A weatherproof box on a solar cleaner has a lid of 1.5 mm aluminium, about 519 × 672 mm, that squeezes a foam seal from 8 to 5.4 mm but is pulled down by only three latches, one on the left and two on the right. Three of these parts, 900 a year, stiffen the lid across its width from below so that it stays flat on the seal. The opening between the box's rims is 465 mm wide, the middle one has a 43 mm strip free between two foam panels, and the wiring leaves 25.5 mm of free depth under the lid; no screw may pierce the lid.

An angle of 25 × 25 mm, folded from 1.5 mm 5052 and anodised, is glued under the lid. One leg gives the glue its area, and the other stands down into the box and does the stiffening.

A third of the lid's length is a strip about 224 mm wide, with a second moment of area of 224 × 1.5³ / 12 = 63 mm⁴. The angle has about 4,500 mm⁴, some 70 times as much. So the lid bends very little between its latches, and the seal stays pressed.

The length is 459 mm. That leaves 3 mm to the rim on each side, so the lid drops on without catching. The glued leg's 25 mm fits the 43 mm strip between the foam panels, and the standing leg's 25 mm just clears the wiring. It has no holes.

The part in build123d (millimetres):

```python
"""Lid rib. Keeps the lid flat on its gasket."""

import math
from build123d import *

X = Vector(1, 0, 0)
Z = Vector(0, 0, 1)
SKIN = 1.5
DECK = 2
SHEET = 3
STRONG = 5
BEND_R = {SKIN: 2, DECK: 2, SHEET: 4, STRONG: 7.5}
BOX_HALF = 246.5
RIM = 14
LID_RIB = 25


def folded(plane, points, t):
    """The section of folded sheet: one face runs through the points, and the metal lies to their left."""
    line = [Vector(p) for p in points]
    ways = [(b - a).normalized() for a, b in zip(line, line[1:])]
    with BuildSketch(plane) as sketch:
        with BuildLine():
            for shift in (0, t):
                last = line[0] + Z.cross(ways[0]) * shift
                for corner, a, b in zip(line[1:], ways, ways[1:]):
                    left = a.cross(b).Z > 0
                    back = (BEND_R[t] + t * left) * math.tan(math.radians(a.get_angle(b)) / 2)
                    start, end = corner - a * back + Z.cross(a) * shift, corner + b * back + Z.cross(b) * shift
                    Line(last, start)
                    TangentArc(start, end, tangent=a)
                    last = end
                Line(last, line[-1] + Z.cross(ways[-1]) * shift)
            for end, way in ((line[0], ways[0]), (line[-1], ways[-1])):
                Line(end, end + Z.cross(way) * t)
        make_face()
    return sketch.sketch


def pull(sketch, axis, start, end, mode=Mode.ADD):
    extrude(Pos(axis * start) * sketch, end - start, dir=axis, mode=mode)


half = BOX_HALF - RIM - 3
with BuildPart() as rib:
    pull(folded(Plane.YZ, [(LID_RIB, 0), (0, 0), (0, -LID_RIB)], SKIN), X, -half, half)

result = rib.part
```
